- Rounded grip surface for the middle segment of a robotic finger, which must still fold 90 degrees against the pad of the segment before it.
- Measured from the near hinge axis, y along the finger and z to the palm side; far hinge at y = 39. The fingertip turns on the far hinge and must fold 80 degrees against this pad.
- The bone beneath is 14 mm wide, front at z = 8.2 from y = 14 on. It has a 6 mm groove along its middle with the floor at z = 3.6.
- Each side of the bone has 1.75 mm pilot holes at y = 11 and 18, z = -2.
- A closed rubber band, 5 x 1 mm, lies lengthwise on the face and reaches over the far hinge into a 5.6 mm slot.
- The near hinge's M2 screw and nut must be reachable from both sides.
- Width available: 25 mm.
- Load: 0.4 N at the fingertip, plus rough handling by students.
- 200 a year.

Folding decides the shape. The pad is a half barrel of 11 mm radius, but from its near end at y = -4.5 to y = 11.2 it is cut down to a shelf, at z = 7 or lower, where the pad before it comes to lie. The slope up from the shelf starts with a 2.2 mm step, because a feather edge would print badly and chip.

It is ABS, filament printed standing on its skirts with the round side up. The spine then starts 9.8 mm above the bed with nothing beneath it, so it is printed on support. The skirts reach down to z = -5 on both sides of the bone, so they cover its pilot holes. Four 2.2 mm screws go in from the sides, through 2.5 mm holes, and leave the gripping face clear. Their pan heads are 1.8 mm high. On plain sides the 22 mm pad would measure 25.6 mm over them, 0.6 mm more than the width available. So each hole has a seat for the head, 4.6 mm wide and 0.5 mm deep, which brings the width to 24.6 mm. The skirts also have 5.4 mm windows for the hinge screw and its nut.

The band is stretched round a 5.6 mm spine that joins the two halves, and stands 0.5 mm proud. The spine's nose narrows to 5 mm, which leaves 0.3 mm on each side in the next segment's slot. The cavity clears the bone by 0.2 mm.

The part in OpenSCAD (millimetres):

```openscad
// Long middle pad.

$fn = 96;
eps = 0.01;

FIT = 0.3;  // play of printed running and sliding fits
LONG_MIDDLE = 39;
BONE_W = 14;
BONE_FRONT = 8.2;
BONE_BEVEL = 1.6;
SLOT_W = 5.6;
HEEL_L = 4.5;
GROOVE_FLOOR = 3.6;
GRIP_T = 1;
PAD_AXIS = 0.5;
PAD_PLAY = 0.2;
PAD_EDGE_R = 3.5;
HINGE_WINDOW = 5.4;
SPINE_FROM = 12;
SPINE_NOSE = 2.8;
SPINE_END_T = 1.8;
SPINE_EDGE_R = 0.9;
NOSE_W = SLOT_W - 2 * FIT;  // the nose of a spine runs in the next segment's slot
MIDDLE_PAD_R = 11;
MIDDLE_PAD_SETBACK = 8.5;
MIDDLE_PAD_SKIRT = 5;
MIDDLE_PAD_SHELF = 7;
MIDDLE_PAD_CROWN = 15;
MIDDLE_PAD_LIP = [11.2, 9.2];  // the slope up from the shelf starts with a step, not with a feather edge
SIDE_SCREW_YS = [11, 18];
SIDE_SCREW_Z = -2;
SIDE_SCREW_SINK = 0.5;  // it keeps the pad within the width available, measured over the screws' heads
CLEAR_22 = 2.5;
HEAD_ROOM_M2 = 4.6;  // it takes the head of a 2.2 mm screw too

length = LONG_MIDDLE;
end = length - MIDDLE_PAD_SETBACK;
crown = PAD_AXIS + MIDDLE_PAD_R;

// Extrudes a side view, drawn as (y, z), to both sides of the middle.
module across(width) {
    rotate([90, 0, 90]) linear_extrude(width, center = true) children();
}

module bone_section(play) {
    half = BONE_W / 2 + play;
    front = BONE_FRONT;
    polygon([
        [-half, -20], [half, -20], [half, front - BONE_BEVEL + play],
        [half - BONE_BEVEL - play, front + play], [-half + BONE_BEVEL + play, front + play],
        [-half, front - BONE_BEVEL + play]
    ]);
}

// The middle of a pad, seen from the side: the grip band is stretched round it.
// Its nose carries the band on over the next hinge.
module pad_spine(length, radius, crown, setback) {
    low = GROOVE_FLOOR + GRIP_T + PAD_PLAY;
    high = PAD_AXIS + radius - GRIP_T / 2;
    nose = length + SPINE_NOSE;
    offset(r = SPINE_EDGE_R) offset(delta = -SPINE_EDGE_R)
        polygon([
            [SPINE_FROM, low], [nose, low], [nose, low + SPINE_END_T],
            [length - setback - GRIP_T, high], [crown, high], [SPINE_FROM, low + SPINE_END_T]
        ]);
}

// Half the outline of a pad, seen from the palm side.
module pad_plan(radius, nose, dome, end) {
    steps = 24;
    inset = radius - nose;
    rise = dome + HEEL_L;
    arc_r = (inset * inset + rise * rise) / (2 * inset);
    sweep = asin(rise / arc_r);
    polygon(concat(
        [[0, -HEEL_L], [nose, -HEEL_L]],
        [for (i = [1 : steps]) let (a = -sweep * (1 - i / steps))
            [radius - arc_r + arc_r * cos(a), dome + arc_r * sin(a)]],
        [for (i = [0 : steps]) let (a = 90 * i / steps)
            [radius - PAD_EDGE_R + PAD_EDGE_R * cos(a), end - PAD_EDGE_R + PAD_EDGE_R * sin(a)]],
        [[0, end]]
    ));
}

// Half round on the palm side, with straight skirts down the sides of the bone.
module pad_barrel(radius, nose, dome, end, skirt) {
    difference() {
        translate([0, 0, PAD_AXIS]) {
            rotate([90, 0, 0]) rotate_extrude(angle = 180, $fn = 192)
                mirror([0, 1]) pad_plan(radius, nose, dome, end);
            translate([0, 0, -(skirt + PAD_AXIS)]) linear_extrude(skirt + PAD_AXIS) {
                pad_plan(radius, nose, dome, end);
                mirror([1, 0]) pad_plan(radius, nose, dome, end);
            }
        }
        // a window on each side for the hinge screw and its nut
        across(2 * radius + 2 * eps) circle(d = HINGE_WINDOW);
    }
}

// The spine joins the two halves of a pad; past their end it is narrower.
module spine_and_nose() {
    difference() {
        across(SLOT_W) pad_spine(length, MIDDLE_PAD_R, MIDDLE_PAD_CROWN, MIDDLE_PAD_SETBACK);
        for (m = [0, 1]) mirror([m, 0, 0])
            translate([NOSE_W / 2, end, 0])
                cube([FIT + eps, length + SPINE_NOSE - end + eps, crown]);
    }
}

difference() {
    union() {
        difference() {
            pad_barrel(MIDDLE_PAD_R, MIDDLE_PAD_R - 2, 3, end, MIDDLE_PAD_SKIRT);
            // a low shelf, so that it folds against the first pad
            across(2 * MIDDLE_PAD_R + 2 * eps) polygon([
                [-HEEL_L - eps, 3], [-HEEL_L, 3], [-1, MIDDLE_PAD_SHELF - 1], [8, MIDDLE_PAD_SHELF],
                [MIDDLE_PAD_LIP[0], MIDDLE_PAD_SHELF], MIDDLE_PAD_LIP,
                [MIDDLE_PAD_CROWN, crown + 0.2], [-HEEL_L - eps, crown + 0.2]
            ]);
            rotate([90, 0, 0]) linear_extrude(2 * length, center = true) bone_section(PAD_PLAY);
            cube([SLOT_W, 3 * length, 3 * MIDDLE_PAD_R], center = true);
        }
        spine_and_nose();
    }
    for (y = SIDE_SCREW_YS) {
        across(2 * MIDDLE_PAD_R + 2 * eps) translate([y, SIDE_SCREW_Z]) circle(d = CLEAR_22);
        // seats for the screws' heads
        for (x = [-MIDDLE_PAD_R, MIDDLE_PAD_R]) translate([x, 0, 0])
            across(2 * SIDE_SCREW_SINK) translate([y, SIDE_SCREW_Z]) circle(d = HEAD_ROOM_M2);
    }
}
```
